The inner link of a desktop robot arm is split lengthwise; design the near half, 1,500 a year. Datum: shoulder axis, x to the elbow axis at 150, z outward from the joint between the halves.
- Shoulder: a 6.97 mm square shaft, z = 2.4 to 14.7, turns the link without play. A tool reaches it only from behind, at 125° from x. A bearing ring of 12 mm bore sits round it, z = 2.4 to 6.4.
- Elbow: bearing 15 x 21 x 4 mm from z = 6.4.
- Inside: a 12 mm belt on 24 mm pulleys; its roller's 5 mm axle, at x = 75, ends at z = 12 and shifts from y = -6.8 to 0.
- Other half: M3 screws at (27, 3), (110, 4); 3 mm dowels at (54, -10), (95, -10).
- Outside: a 1.5 mm plastic cover, glued on; its pegs enter 3 mm holes at (42, 0), (88, 0).
- Room: z = 15.5 under the cover; beyond x = 126, z = 11.5.

Load: 6 N m peak at the shoulder and at the elbow; the belt draws the axes together with 240 N at rest and 480 N at the elbow's peak.

The belt decides the form: a closed box, 32 mm wide, that takes up to 480 N along its length and hides the belt. That is 6 N m over the pulley's 12.4 mm pitch radius, all in one span, with the other slack. Split in the middle, each half is an open tray that a cutter reaches from one side. I mill it from aluminium with 1.6 mm side walls, 1.1 mm round the elbow, and anodise it black.

The half is 14.5 mm deep over most of its length and 11 mm at the elbow, where the room shrinks.

The shaft enters a 7 mm square hole, which is broached, as a milling cutter can't make its sharp corners. An M4 set screw through a rib at 125° clamps it and takes out the 0.03 mm of clearance. A 12 mm stub round the hole carries the bearing ring.

The roller's axle slides in a 5.05 mm slot, pushed by a screw from the edge at y = -16. One dowel fits a round hole and locates the halves; the other has a 4 mm slot and only sets their angle, so an error in dowel spacing doesn't jam them.

The model, in CadQuery:

```python
"""Upper arm."""

import math
import cadquery as cq

LINK = 150
LEAN = 35

LEAD = 0.3
PRESS = 0.02
JOURNAL = 0.01
PITCH = {2: 0.4, 2.5: 0.45, 3: 0.5, 4: 0.7}
SLIP = 3 + PRESS
BEARINGS = {"6805": (25, 37, 7), "6800": (10, 19, 5), "6702": (15, 21, 4), "6701": (12, 18, 4), "688": (8, 16, 5), "685": (5, 11, 5), "MR105": (5, 10, 4), "MF85": (5, 8, 2.5)}
SEATS = {size: outside - JOURNAL for size, (_, outside, _) in BEARINGS.items()}  # N7
BELT_ROOM = 6.4
ROLLER_Z = 7
ROLLER_WAY = (-6.8, 0)
AXLE_L = 24
SQUARE = 7
SQUARE_IN = 2.4
ARM_HALF = 16
HUB_R = 17.5
HEAD_Z = 11
ARM_Z = 14.5
ARM_FLOOR = 13
ARM_WALL = 1.6
PEDESTAL_KNEE, PEDESTAL_TIP, FRONT_HOLE = 101, 126, (75, 10)  # the front holes hold the screws that tension the belt
ARM_SCREWS, ARM_DOWELS, ARM_PEGS = [(27, 3), (110, 4)], [(54, -10), (95, -10)], [(42, 0), (88, 0)]
ARM_DOWEL_DEPTH, DOWEL_SLOT = 5.5, 4  # the first dowel locates the halves; the second only clocks them, in a slot along their pitch
HUB_SCREW_ANGLE = 90 + LEAN
HUB_SCREW_Z = 10.7
HUB_FACE = 6.9
FORK_R = 15
PIN_D = 5


def level(z):
    return cq.Workplane("XY", origin=(0, 0, z))


def disc(d, z0, z1):
    return level(z0).circle(d / 2).extrude(z1 - z0)


def tongue(x, top, width, r, z0, z1):
    """A block from the arm's side wall to y = top, its free corners rounded."""
    return (
        level(z0)
        .moveTo(x, (top - ARM_HALF) / 2)
        .rect(width, top + ARM_HALF)
        .extrude(z1 - z0)
        .edges("|Z and >Y")
        .fillet(r)
    )


def eased(plan, r, z):
    """A pocket from the plan's top face to z, its corners rounded to the cutter."""
    face = plan.faces(">Z").val()
    outer = face.outerWire().offset2D(-r)[0].offset2D(r)[0]
    way = cq.Vector(0, 0, z - face.Center().z)
    return cq.Workplane(obj=cq.Solid.extrudeLinear(outer, face.innerWires(), way))


def holes(spots, *steps):
    """Round holes along z, each through the steps (diameter, z)."""
    points = [(0, steps[0][1]), *((d / 2, z) for d, z in steps), (0, steps[-1][1])]
    tool = (
        cq.Workplane("XZ")
        .polyline(list(dict.fromkeys(points)))
        .close()
        .revolve(360, (0, 0), (0, 1))
        .val()
    )
    return cq.Workplane("XY").pushPoints(spots).eachpoint(lambda loc: tool.moved(loc))


def seat(d, mouth, floor):
    """The steps of a bore with its lead-in."""
    return (d + 2 * LEAD, mouth), (d, mouth + LEAD), (d, floor)


def point(d, z):
    return (d, z), (0, z + d / 2 * math.tan(math.radians(20)))


def tapped(d, mouth, end):
    """The steps of a blind thread: the core hole runs on two and a half pitches."""
    core = round(d - PITCH[d], 2)
    return (d, mouth), (d, end), (core, end), *point(core, end + 2.5 * PITCH[d])


def reamed(d, mouth, end):
    pilot = round(d - 0.2, 1)
    return *seat(d, mouth, end), (pilot, end), *point(pilot, end + 0.6)


def arm(inset, head, height):
    half, r = ARM_HALF - inset, FORK_R - head
    corners = [(0, -half), (LINK - 20, -half), (LINK, -r), (LINK, r), (LINK - 20, half), (0, half)]
    return (
        disc(2 * (HUB_R - inset), 0, height)
        .union(cq.Workplane("XY").polyline(corners).close().extrude(height))
        .union(cq.Workplane("XY").moveTo(LINK, 0).circle(r).extrude(height))
    )


def pedestal():
    corners = [(0, -ARM_HALF), (PEDESTAL_KNEE, -ARM_HALF), (PEDESTAL_TIP, 0), (PEDESTAL_KNEE, ARM_HALF), (0, ARM_HALF)]
    return (
        level(HEAD_Z)
        .polyline(corners)
        .close()
        .extrude(ARM_Z - HEAD_Z)
        .edges("|Z")
        .filter(lambda e: abs(e.Center().x - PEDESTAL_KNEE) < 0.01)
        .fillet(14)
        .edges("|Z")
        .filter(lambda e: abs(e.Center().x - PEDESTAL_TIP) < 0.01)
        .fillet(5)
        .union(disc(2 * HUB_R, HEAD_Z, ARM_Z))
    )


def upper_arm_shell():
    """What both halves of the upper arm have."""
    (x, z), (slack, tight) = FRONT_HOLE, ROLLER_WAY
    body = arm(0, 0, HEAD_Z).union(pedestal())

    # room for the belt
    room = arm(ARM_WALL, 1.1, BELT_ROOM).cut(
        cq.Workplane("XY").pushPoints(ARM_SCREWS).circle(4).extrude(BELT_ROOM)
    )
    for a, b in ARM_DOWELS:
        room = room.cut(tongue(a, b + 4.5, 9, 4.4, 0, BELT_ROOM))
    body = body.cut(eased(room, 2, 0))
    for end, ceiling in [(LINK - 13, HEAD_Z - ARM_WALL), (PEDESTAL_KNEE - 3, ARM_FLOOR)]:
        part = room.intersect(
            cq.Workplane("XY", origin=(-HUB_R, 0, 0)).box(
                end + HUB_R, 2 * HUB_R, BELT_ROOM, centered=(False, True, False)
            )
        )
        body = body.cut(eased(part, 2, ceiling))

    # the roller's axle slides in this
    body = body.union(tongue(x, tight + 5, 10, 4.9, ROLLER_Z + 0.4, ARM_FLOOR))
    body = body.cut(
        level(ROLLER_Z)
        .moveTo(x, (slack + tight) / 2)
        .slot2D(tight - slack + PIN_D + 0.05, PIN_D + 0.05, 90)
        .extrude(AXLE_L / 2 + 0.1 - ROLLER_Z)
    )
    body = body.cut(
        cq.Workplane("XZ", origin=(x, -ARM_HALF, z)).circle(1.5).extrude(-(slack + ARM_HALF))
    )
    return (
        body
        .cut(holes([(LINK, 0)], *seat(SEATS["6702"], BELT_ROOM, BELT_ROOM + 4), (19, BELT_ROOM + 4), (19, HEAD_Z)))
        .cut(holes(ARM_PEGS, (3, ARM_FLOOR), (3, ARM_Z)))
    )


# hub on the shoulder's output shaft, with a rib for its set screw
hub_h = ARM_FLOOR - HUB_FACE
hub = (
    level(HUB_FACE)
    .circle(HUB_R - 1)
    .circle(HUB_R - ARM_WALL)
    .extrude(hub_h)
    .intersect(level(HUB_FACE).box(HUB_R, 16, hub_h, centered=(False, True, False)))
    .union(
        disc(18, HUB_FACE, ARM_FLOOR).union(
            level(HUB_FACE).box(HUB_R - 1.5, 8, hub_h, centered=(False, True, False))
        )
    )
    .edges("|Z")
    .filter(lambda e: abs(abs(e.Center().y) - 4) < 0.01)
    .fillet(2)
    .rotate((0, 0, 0), (0, 0, 1), HUB_SCREW_ANGLE)
)

square_hole = (
    level(SQUARE_IN)
    .rect(SQUARE, SQUARE)
    .extrude(ARM_Z - SQUARE_IN)
    .rotate((0, 0, 0), (0, 0, 1), HUB_SCREW_ANGLE)
    .union(disc(SQUARE + 0.2, SQUARE_IN, ARM_Z))
)

hub_screw = (
    cq.Workplane("YZ", origin=(0, 0, HUB_SCREW_Z))
    .circle(2)
    .extrude(HUB_R + 1)
    .rotate((0, 0, 0), (0, 0, 1), HUB_SCREW_ANGLE)
)

result = (
    upper_arm_shell()
    .union(hub)
    .union(disc(13.6, BELT_ROOM, HUB_FACE))
    .union(disc(BEARINGS["6701"][0], SQUARE_IN, BELT_ROOM))  # the drive pulley's near bearing sits here
    .cut(square_hole)
    .cut(hub_screw)
    .cut(holes(ARM_DOWELS[:1], *reamed(SLIP, 0, ARM_DOWEL_DEPTH)))
    .cut(cq.Workplane("XY").moveTo(*ARM_DOWELS[1]).slot2D(DOWEL_SLOT, SLIP).extrude(ARM_DOWEL_DEPTH))
    .cut(holes(ARM_SCREWS, *tapped(3, 0, 9)))
)
```
